Under a drone's hull hangs a slide-on battery of 725 g, which pulls down with 17 N at full thrust; the part wanted here carries and guides it. With the datum on the battery's top face at the middle of its connector (x left, y aft, mm), the hull's flat underside lies 2.3 above and takes 2.2 mm screws at x ±45.5, y -54.5, 35.5 and 103.5. The battery is 81 wide, runs from y -60 to 119 with its centre of mass near y 35, and has lugs 12 long and 1.8 thick, flush with its top and reaching x ±43, at y -40.5, 9.5 and 49.5; it comes up 14 mm too far aft and slides forward. Its connector, 26 x 9, rises 9.3, and two sprung hooks, 6 long at y 89.5 and reaching from x ±31 to ±35, rise 2.1 and can retreat 3 inward. Gloved users fit it in rain and dust, and 3,000 are made a year.

Only 2.3 mm lies between hull and battery, so the plate is 2.05 mm thick and leaves 0.25 mm of play. Hooks in so thin a plate need a stiff material, and I mould it in glass-filled nylon.

Three pairs of hooks, 1.7 mm thick, reach 2.1 mm under the lugs. The battery's centre lies nearest the rear pair, whose hooks take about 5.4 N each of the 17 N. Over each hook the plate is open, so the mould's flat half reaches through and forms the hook's upper face. So no slide is needed.

A user can't see the lugs, so two pairs of flared fins hang almost 8 mm down and catch a battery held 2.5 mm aside. Short ribs then lead the lugs into the hooks. Two teeth stand just behind the sprung hooks' place: the hooks ride over their sloped side and drop in ahead of them, with 2 mm of bite. Three large openings save material, and the middle one lets the connector through along its whole stroke.

CAD program (CadQuery, mm):

```python
"""Belly plate, as it hangs under the hull.

z = 0 is the battery's base, 46 below its top face; the middle of the battery's connector lies at y = 12.5.
"""

import math
import cadquery as cq

DRAFT = 1
RIB_DRAFT = 0.6
CLEAR_D = 2.5
BELLY_Z = 48.3
BELLY_SCREWS = ((45.5, -42), (45.5, 48), (45.5, 116))
BATTERY_H = 46
BATTERY_FROM = -47
BATTERY_TO = 131
LUGS_Y, LUG_L, LUG_X, LUG_T = (-28, 22, 62), 12, 43, 1.8
RAIL_PLAY, BATTERY_STROKE = 0.25, 14
GUIDES_Y, GUIDE_FLARE, GUIDE_LOW, LEAD_IN = (3, 84.5), 2.5, 38.5, 0.8  # flared fins centre the pack before it reaches the hooks
LATCH_Y = 102
HOOK_X = 31
HOOK_W = 4
HOOK_BITE = 2


def sin(degrees):
    return math.sin(math.radians(degrees))


def cos(degrees):
    return math.cos(math.radians(degrees))


def tan(degrees):
    return math.tan(math.radians(degrees))


def paired(places):
    """Places on the left, each followed by its mirror image."""
    return [(side * x, *rest) for x, *rest in places for side in (1, -1)]


def symmetric(half):
    """A closed outline from its +x half."""
    return [*half, *((-x, y) for x, y in reversed(half))]


def facet(x, y, z, heading, rise):
    return cq.Plane(
        origin=(x, y, z),
        xDir=(-sin(heading), cos(heading), 0),
        normal=(cos(rise) * cos(heading), cos(rise) * sin(heading), sin(rise)),
    )


def wedges(places, root, tip, width, length, draft=RIB_DRAFT):
    """Ribs, pads or core blades along z, width by length at their tips and larger toward their roots."""
    spread = 2 * abs(root - tip) * tan(draft)
    return (
        cq.Workplane("XY", origin=(0, 0, root))
        .pushPoints(places)
        .rect(width + spread, length + spread)
        .extrude(tip - root, taper=draft)
    )


def rail_windows():
    """The room of each battery lug, open to the top of the belly plate."""
    places = paired((LUG_X + RAIL_PLAY - 1.75, y + 1) for y in LUGS_Y)
    return wedges(places, BELLY_Z + 1, BATTERY_H - LUG_T - RAIL_PLAY, 3.5, LUG_L + 2, draft=DRAFT)


def make_belly_plate():
    under, half, catch = BATTERY_H + RAIL_PLAY, LUG_X + 2.4, HOOK_X + HOOK_W + 0.5
    thickness = BELLY_Z - under
    tooth = ((catch, 124), (catch, LATCH_Y + 10), (catch - HOOK_BITE - 0.5, LATCH_Y + 5), (catch - HOOK_BITE - 0.5, LATCH_Y + 3.2), (catch, LATCH_Y + 3.2), (catch, 84))
    hook_z, flank = BATTERY_H - LUG_T - RAIL_PLAY - 1.7, LUG_X - 2.1

    hooks = (
        wedges([(LUG_X, y - 0.9) for y in LUGS_Y], under + 0.5, hook_z, 4.2, LUG_L + 1.8, draft=DRAFT)
        .cut(cq.Workplane(facet(flank + LEAD_IN, 0, hook_z, 180, -45)).rect(400, 50).extrude(20))
        .mirror("YZ", union=True)
    )
    guides = (
        wedges([(LUG_X, y) for y in GUIDES_Y], under + 0.5, GUIDE_LOW, 4.2, 1.8)
        .cut(cq.Workplane(facet(flank + GUIDE_FLARE, 0, GUIDE_LOW, 180, -33)).rect(400, 50).extrude(20))
        .mirror("YZ", union=True)
    )
    # these lead the lugs into the hooks
    leads = wedges(
        paired((LUG_X + RAIL_PLAY + 0.9, y + (LUG_L + BATTERY_STROKE) / 2 - 1) for y in LUGS_Y),
        under + 0.5, BATTERY_H - LUG_T - RAIL_PLAY, 1.6, BATTERY_STROKE, draft=DRAFT,
    )

    def plan():
        return cq.Workplane("XY", origin=(0, 0, under))

    outline = symmetric(((half, BATTERY_FROM), (half, 87), (half - 3, 91), (half - 3, BATTERY_TO)))
    ears = plan().pushPoints(paired((x - 1.5, y) for x, y in BELLY_SCREWS)).slot2D(9, 6).extrude(thickness)
    screws = plan().pushPoints(paired(BELLY_SCREWS)).circle(CLEAR_D / 2).extrude(thickness)
    windows = (
        plan()
        .pushPoints([(0, -21), (0, 19), (0, 59)])
        .rect(2 * catch, 35)
        .extrude(thickness)
        .edges("|Z")
        .fillet(5)
    )
    # the latches ride over these teeth and drop in ahead of them
    teeth = plan().polyline(symmetric(tooth[::-1])).close().extrude(thickness)

    return (
        plan()
        .polyline(outline)
        .close()
        .extrude(thickness)
        .edges("|Z")
        .fillet(3)
        .union(ears)
        .cut(screws)
        .cut(windows)
        .cut(teeth)
        .union(hooks)
        .union(guides)
        .union(leads)
        .cut(rail_windows())
    )


result = make_belly_plate()
```
